We need an insulating cover for the back of a 400 V circuit breaker that sits on a steel cabinet plate. It closes off 13 screw bores, 6.2 mm across, all with live screws in them, seven under resin.

Take the centre of the back as datum, x along the length. The recess is 1 mm deep, 85.6 mm wide and runs the full length, which is 149.1 mm at the back because the case tapers from 150 mm at its seam. Three pads stand in it flush with the back, all from x = 9 to 42: one at y = -10 to 10, the others at y = 19.6 to 37.2 on each side. They must bear on the plate. Fixing bores of 7.5 mm at (±64.5, ±15) stay open. So do the grooves at the +x end only, two each side of centre: a plain one from x = 71.6 outwards, between 10.3 and 13.4 mm, and a dovetail from x = 71 outwards, between 14.3 and 18.5 mm. It carries no load. 100,000 a year.

The cover has to insulate, lie below the pads and leave several openings, all in one plane. That suits a flat sheet cut in one stroke on a steel-rule die. Vulcanised fibre insulates, cuts cleanly and can be glued into the recess.

At 0.8 mm thick it stays 0.2 mm below the back face, so the pads bear on the plate and the sheet doesn't. It measures 149 x 85 mm, leaving 0.07 mm at each end and 0.3 mm at each side. Glued a little off centre, it can stand past the back edge, but the pads stop it at 0.3 mm off, so it stays within the case's 150 mm. Three windows clear the pads by 0.3 mm all round.

The fixing holes at the -x end are 11.3 mm, which leaves 1.9 mm round each bore. At the +x end two notches, 3.9 mm deep and 9 mm wide, open the grooves and clear the dovetails even with the sheet 0.3 mm off. Notches 3 mm deep would cover the innermost 0.5 mm of each dovetail with the sheet centred. The two holes beside the notches are 9.5 mm, which leaves 1 mm round those bores; at 11.3 mm they would thin the web to 0.45 mm. The web between notch and hole is only 1.35 mm, the sheet's weakest place. It carries nothing once glued, but the sheet needs care in handling.

The model, in build123d:

```python
"""Back sheet."""

from build123d import *

LENGTH = 150
END = LENGTH / 2
MOUNT_X = 64.5
MOUNT_Y = 15
SHEET_HALF = 42.5
SHEET_T = 0.8
SHEET_GAP = 0.3
BACK_PAD_X, BACK_PADS = (9, 42), ((-10, 10), (19.6, 37.2))
SHEET_OUTLINE = [(x, s * y) for s in (1, -1) for x, y in ((END - 0.5, 10), (END - 4.4, 10), (END - 4.4, 19), (END - 0.5, 19), (END - 0.5, SHEET_HALF), (0.5 - END, SHEET_HALF))[::s]]
SHEET_HOLES = [(x, y, d) for x, d in ((-MOUNT_X, 11.3), (MOUNT_X, 9.5)) for y in (-MOUNT_Y, MOUNT_Y)]  # smaller beside the notches, to keep the web


def oblong(x0, x1, y0, y1, r=0):
    return [(x0, y0, r), (x1, y0, r), (x1, y1, r), (x0, y1, r)]


SHEET_WINDOWS = [oblong(BACK_PAD_X[0] - SHEET_GAP, BACK_PAD_X[1] + SHEET_GAP, y0 - SHEET_GAP, y1 + SHEET_GAP) for y0, y1 in (*BACK_PADS, [-y for y in BACK_PADS[1][::-1]])]
CUT = Mode.SUBTRACT


def sketch(corners, holes=()):
    area = sum(a[0] * b[1] - a[1] * b[0] for a, b in zip(corners, [*corners[1:], corners[0]]))
    with BuildSketch() as s:
        Polygon(*[c[:2] for c in corners[::1 if area > 0 else -1]], align=None)
        for x, y, *r in corners:
            if any(r):
                fillet(s.vertices().sort_by_distance((x, y, 0))[0], r[0])
        for x, y, d in holes:
            with Locations((x, y)):
                Circle(d / 2, mode=CUT)
    return s.sketch


with BuildPart() as p:
    extrude(sketch(SHEET_OUTLINE, SHEET_HOLES), SHEET_T)
    for window in SHEET_WINDOWS:
        extrude(sketch(window), SHEET_T, mode=CUT)

result = p.part
```
